A flat blade shears filaments off a flower head by sliding over a fixed knife with a 17 mm eye. Datum: the eye's centre, blade at mid-stroke.

- A crank turns about an upright axis 33 mm behind the datum. Its 3 mm pin, at 10 mm radius, moves the blade 20 mm in all.
- At one end of the stroke the eye must be fully open, at the other fully covered.
- The channel is 30.5 mm wide. One wall has a recess, 2.2 mm deeper, from 10.5 mm ahead of the datum to 15.5 mm behind it.
- Parts above leave 2.2 mm over the fixed knife.
- Cutting takes 17.5 N; a spring presses the blade down with 7 N.
- Wet sap. Removed for cleaning, and it must not go back in upside down.
- One a year.

The blade needs a hard edge that sap won't rust, so it is stainless 420, laser-cut, hardened, then ground underneath and at the edge. It ends 1.9 mm thick, which leaves 0.3 mm above.

At mid-stroke the edge is 1 mm ahead of the eye's centre. Ten millimetres back it clears the 8.5 mm radius by 0.5; ten forward it passes the far side by 2.5. The bevel is 25 degrees on the upper side, so the cutting edge lies in the plane that rubs on the fixed knife.

A cross slot turns the pin's circle into a straight stroke. It is 3.2 mm wide and 24.2 long, for a pin that sweeps 23 mm. In a blade 30 mm wide that leaves 2.9 mm at each end.

A small ear, 5 x 2 mm on one side, runs in the wall's recess. Turned over, it meets the plain wall and the blade won't go in.

The part in CadQuery (millimetres):

```python
"""Moving knife."""

import math
import cadquery as cq

CRANK_X = 33
CRANK_R = 10
KNIFE_W = 30
KNIFE_T = 1.9
KNIFE_EDGE = -1
KNIFE_BACK = 38
BEVEL = 25
KNIFE_EAR = (5, 2)  # runs in a recess of one wall, so that the knife goes in only with its flat face down

BEVEL_L = KNIFE_T / math.tan(math.radians(BEVEL))

knife = cq.Workplane("XY", origin=(KNIFE_EDGE, -KNIFE_W / 2, 0)).box(
    KNIFE_BACK - KNIFE_EDGE, KNIFE_W, KNIFE_T, centered=False
)
ear = cq.Workplane("XY").box(KNIFE_EAR[0], KNIFE_W / 2 + KNIFE_EAR[1], KNIFE_T, centered=False)
bevel = (
    cq.Workplane("XZ")
    .polyline([(KNIFE_EDGE, 0), (KNIFE_EDGE + BEVEL_L, KNIFE_T), (KNIFE_EDGE, KNIFE_T)])
    .close()
    .extrude(KNIFE_W, both=True)
)
# Scotch yoke
yoke = (
    cq.Workplane("XY")
    .center(CRANK_X, 0)
    .slot2D(2 * CRANK_R + 1 + 3.2, 3.2, 90)
    .extrude(KNIFE_T)
)

result = knife.union(ear).cut(bevel).cut(yoke)
```
